Design the moving table of a belt slide. In mm; heights from the centres of two 8 mm guide shafts, 28 apart.

- Carries 6 kg on M4 screws, centred 30 above its top; 134 N peak drive.
- Six rollers, 17 across, rings 8 wide, 25 either side of the middle at height 0.
- One row on shoulder screws (5 mm, 10 long, M4). The other on adjusting axles: 8 mm journal, 9.5 long, above an 11 × 1.5 collar; turned from above, locked by side M4 screws 4 above the collar.
- A belt anchor enters each end: head 27 wide, 10 long, heights 6.2 to 15; M3 screws at ±6.5, height 11.3. A tongue as wide as the head, heights 6.2 to 8.7, runs in to 30 from the anchor's outer face. Its nose, 27 wide and 39 from the anchor's outer face, needs support at height 7.4, 76 N.
- Rail lips reach height 5.3; the rail's shoulders, 40 wide overall, lie at height -8.5.
- 298 between buffers; stroke at least 180.
- 3,000 yearly, indoors.

The deck, skirts and belt channel run straight through, so they come from a 6063-T6 extrusion; milling adds the rest. The block is 90 long, 72 wide and 23 high, which leaves 208 mm of stroke.

The rollers stand 31 mm apart in 19 mm pockets, leaving 1.5 mm of skirt at the thinnest. On the fixed side the 5 mm seats are reamed in the same setting as the pocket floors, so three rollers share one line and one height. On the other side the floor is 1.5 mm higher to take the axle's collar, and a counterbore from above reaches the journal.

Each end has a notch 30 wide and 12 deep, which gives the anchor 2 mm of take-up. Its corners are only 1.5 mm in radius, so the 27 mm head reaches the bottom. Two ledges, left standing in the middle 24 mm, carry the noses. Twelve M4 threads, 7 mm deep, take the payload. Black anodised.

The part in CadQuery (millimetres):

```python
"""Carriage. Origin: the middle of its top face, 15.5 above the guide shafts' centres.

GUIDE_Z, CARRIAGE_Z and TENSION_Z are heights from the rail's underside, 29.5 below those centres.
"""

import math
import cadquery as cq

M3 = 3
M3_CORE = 2.5
M4 = 4
M4_CORE = 3.3
GUIDE_Z = 29.5
ROLLER_PITCH, ROLLER_Y = 31, 25
ROLLER_BORE = 5
ROLLER_RING_W = 8
JOURNAL_D = 8
AXLE_COLLAR_T = 1.5
AXLE_LOCK_Z = 4
CARRIAGE_L, CARRIAGE_W, CARRIAGE_H, CARRIAGE_Z = 90, 72, 23, 45
CARRIAGE_R, CARRIAGE_EDGE, SKIRT_Y = 3, 0.5, 19
BAND_W, BAND_DEEP, CHANNEL_W, WEB_DEEP = 30, 0.5, 29, 6.5
NOTCH_X, NOTCH_R, BAY_R = 33, 1.5, 3
BAND_LINE_YS, BAND_LINE_W, BAND_LINE_DEEP = (8, 10, 12), 0.8, 0.2
DECK_T, ROLLER_POCKET_D, AXLE_BORE_D, AXLE_BORE_DEEP = 9.2, 19, 11, 2.5
FIXED_FLOOR = CARRIAGE_Z - GUIDE_Z - ROLLER_RING_W / 2
ECCENTRIC_FLOOR = FIXED_FLOOR - AXLE_COLLAR_T
SHOULDER_SEAT, SHOULDER_DRILL, SEAT_LEAD = 2.5, 3, 0.3  # reamed in one setting with the pockets' floors
LEDGE_X, LEDGE_Y, LEDGE_T, LEDGE_CUT = 12, 11.5, 1.1, 1.7  # two ledges carry the anchors' noses
LOAD_HOLES, LOAD_THREAD, LOAD_DRILL = [(38, 31), (13, 31), (24, 20)], 7, 8.2
ROLLER_XS = [-ROLLER_PITCH, 0, ROLLER_PITCH]
TENSION_Y = 6.5
TENSION_Z = 40.8
TENSION_THREAD = 11
TENSION_DRILL = 13
BOTH = (-1, 1)


def slope(degrees):
    return math.tan(math.radians(degrees))


def end_plane(x):
    """Looks along the rail: the sketch's axes are y and z."""
    return cq.Workplane("YZ", origin=(x, 0, 0))


def flutes(points, width, depth):
    """The rods that cut shallow round grooves under the points."""
    radius = (width ** 2 / 4 + depth ** 2) / (2 * depth)
    centres = [(y, z + radius - depth) for y, z in points]
    return end_plane(-CARRIAGE_L / 2).pushPoints(centres).circle(radius).extrude(CARRIAGE_L)


def carriage_profile():
    half = [
        (BAND_W / 2, -BAND_DEEP),
        (BAND_W / 2, 0),
        (CARRIAGE_W / 2, 0),
        (CARRIAGE_W / 2, -CARRIAGE_H),
        (SKIRT_Y, -CARRIAGE_H),
        (SKIRT_Y, -DECK_T),
        (LEDGE_Y, -DECK_T),
        (LEDGE_Y, LEDGE_T - DECK_T),
        (CHANNEL_W / 2, LEDGE_T - DECK_T),
        (CHANNEL_W / 2, -WEB_DEEP),
    ]
    profile = (
        end_plane(-CARRIAGE_L / 2)
        .polyline(half + [(-y, z) for y, z in reversed(half)])
        .close()
        .extrude(CARRIAGE_L)
        .edges("|X")
        .filter(lambda e: e.Center().z < -BAND_DEEP - 1)
        .fillet(0.4)
    )
    # fine lines along the band
    lines = [(side * y, -BAND_DEEP) for y in BAND_LINE_YS for side in BOTH]
    return profile.cut(flutes(lines, BAND_LINE_W, BAND_LINE_DEEP))


def blind_hole(size, core, deep, drill_deep, lead=0.2):
    """A tapped or reamed hole below z = 0, with its chamfer and its drilled end."""
    return (
        cq.Workplane("XZ")
        .polyline([
            (0, 0),
            (0, -drill_deep - core / 2 * slope(20)),
            (core / 2, -drill_deep),
            (core / 2, -deep),
            (size / 2, -deep),
            (size / 2, -lead),
            (size / 2 + lead, 0),
        ])
        .close()
        .revolve(360, (0, 0), (0, 1))
    )


# Outline with round corners and a broken top edge
outline = (
    cq.Workplane("XY")
    .rect(CARRIAGE_L, CARRIAGE_W)
    .extrude(-CARRIAGE_H)
    .edges("|Z")
    .fillet(CARRIAGE_R)
    .faces(">Z")
    .edges()
    .chamfer(CARRIAGE_EDGE)
)
carriage = outline.intersect(carriage_profile())

# Notches for the belt anchors
notches = (
    cq.Workplane("XY")
    .pushPoints([(end * (NOTCH_X + BAND_W / 2), 0) for end in BOTH])
    .rect(BAND_W, BAND_W)
    .extrude(-CARRIAGE_H)
    .edges("|Z")
    .fillet(NOTCH_R)
)
carriage = carriage.cut(notches)

# The ledges remain only in the middle
bays = (
    cq.Workplane("XY", origin=(0, 0, LEDGE_CUT - DECK_T))
    .pushPoints([(end * (LEDGE_X + CARRIAGE_L / 4), 0) for end in BOTH])
    .rect(CARRIAGE_L / 2, BAND_W)
    .extrude(-CARRIAGE_H)
    .edges("|Z")
    .fillet(BAY_R)
)
carriage = carriage.cut(bays)

# Roller pockets, open to the space between the skirts
for side, floor in zip(BOTH, (FIXED_FLOOR, ECCENTRIC_FLOOR)):
    pockets = (
        cq.Workplane("XY", origin=(0, 0, -floor))
        .pushPoints([(x, side * SKIRT_Y) for x in ROLLER_XS])
        .slot2D(2 * (ROLLER_Y - SKIRT_Y) + ROLLER_POCKET_D, ROLLER_POCKET_D, 90)
        .extrude(-CARRIAGE_H)
    )
    carriage = carriage.cut(pockets)

# Fixed axles on one side: a reamed seat for the shoulder, and its thread
carriage = carriage.pushPoints([(x, -ROLLER_Y) for x in ROLLER_XS]).cskHole(M4, M4 + 4 * SEAT_LEAD, 90)
seat = blind_hole(ROLLER_BORE, ROLLER_BORE - 0.2, SHOULDER_SEAT, SHOULDER_DRILL, SEAT_LEAD).rotate((0, 0, 0), (1, 0, 0), 180)
for x in ROLLER_XS:
    carriage = carriage.cut(seat.translate((x, -ROLLER_Y, -FIXED_FLOOR)))

# Eccentric axles on the other, with the threads for their set screws
carriage = carriage.pushPoints([(x, ROLLER_Y) for x in ROLLER_XS]).cboreHole(JOURNAL_D, AXLE_BORE_D, AXLE_BORE_DEEP)
bore_lead = cq.Workplane(obj=cq.Solid.makeCone(JOURNAL_D / 2 + SEAT_LEAD, JOURNAL_D / 2, SEAT_LEAD))
for x in ROLLER_XS:
    carriage = carriage.cut(bore_lead.translate((x, ROLLER_Y, -ECCENTRIC_FLOOR)))
axle_locks = (
    cq.Workplane("XZ", origin=(0, ROLLER_Y, AXLE_LOCK_Z - ECCENTRIC_FLOOR))
    .pushPoints([(x, 0) for x in ROLLER_XS])
    .circle(M4 / 2)
    .extrude(-(CARRIAGE_W / 2 - ROLLER_Y))
)
carriage = carriage.cut(axle_locks)

# Threads for the payload
load_hole = blind_hole(M4, M4_CORE, LOAD_THREAD, LOAD_DRILL)
for x, y in LOAD_HOLES:
    for end in BOTH:
        for side in BOTH:
            carriage = carriage.cut(load_hole.translate((end * x, side * y, 0)))

# Threads for the tension screws
tension_hole = blind_hole(M3, M3_CORE, TENSION_THREAD, TENSION_DRILL)
for end in BOTH:
    for side in BOTH:
        carriage = carriage.cut(
            tension_hole.rotate((0, 0, 0), (0, 1, 0), end * 90)
            .translate((end * NOTCH_X, side * TENSION_Y, TENSION_Z - CARRIAGE_Z))
        )

result = carriage
```
